Each phase of a servo motor needs one contact, 300,000 a year in all, to take 0.84 A steadily and 2.9 A at peak from a plug's sleeve to a circuit board. Heights count from the underside of the plastic socket that is moulded round it: the socket's floor is 1.2 mm thick and its rim stands at 5.1 mm, the board lies below the underside with a flat land facing the contact, and neighbouring contacts are 3.2 mm away. The earth contact beside it ends at 4.4 mm and must clearly meet the plug first, and pushing or pulling the plug must not move the contact.

A flat, straight blade can be stamped in one strip, lies along the socket mould's pull and solders flat on its land. Nothing needs bending.

The section is 0.8 x 0.46 mm in brass C260. That gives 2.3 A/mm² in steady running and 8 A/mm² in short peaks. The tip ends at 3.6 mm, so earth leads by 0.8 mm and the live tip stays 1.5 mm below the rim.

In the middle of the floor, from 0.3 to 0.9 mm, the blade widens to 1.3 mm. This anchor lies wholly in the plastic and takes the plug's push and pull, so they don't reach the solder. A 2.1 mm tail runs down over the land. Both ends narrow to 0.4 mm: the upper one guides the sleeve on.

CAD program (OpenSCAD, mm):

```openscad
// Power contact.

$fn = 96;

POWER_BASE = 13.4;
POWER_FLOOR = 1.2;
CONTACT_T = 0.46;
CONTACT_W = 0.8;
CONTACT_TAIL = 2.1;
CONTACT_ANCHOR_W = 1.3;
CONTACT_ANCHOR_L = 0.6;
PHASE_TIP = 17;

// A blade's blank, from the socket's underside: a tail for the board's pad, an anchor in the floor, a pointed tip.
module contact_outline(tip) {
    half = CONTACT_W / 2;
    anchor = CONTACT_ANCHOR_W / 2;
    point = CONTACT_W / 4;
    top = tip - POWER_BASE;
    low = (POWER_FLOOR - CONTACT_ANCHOR_L) / 2;
    high = (POWER_FLOOR + CONTACT_ANCHOR_L) / 2;
    side = [
        [half - point, -CONTACT_TAIL],
        [half, 2 * point - CONTACT_TAIL],
        [half, low - point],
        [anchor, low],
        [anchor, high],
        [half, high + point],
        [half, top - 2 * point],
        [half - point, top]
    ];
    polygon(concat(side, [for (i = [len(side) - 1 : -1 : 0]) [-side[i][0], side[i][1]]]));
}

linear_extrude(height = CONTACT_T, center = true)
    contact_outline(PHASE_TIP);
```
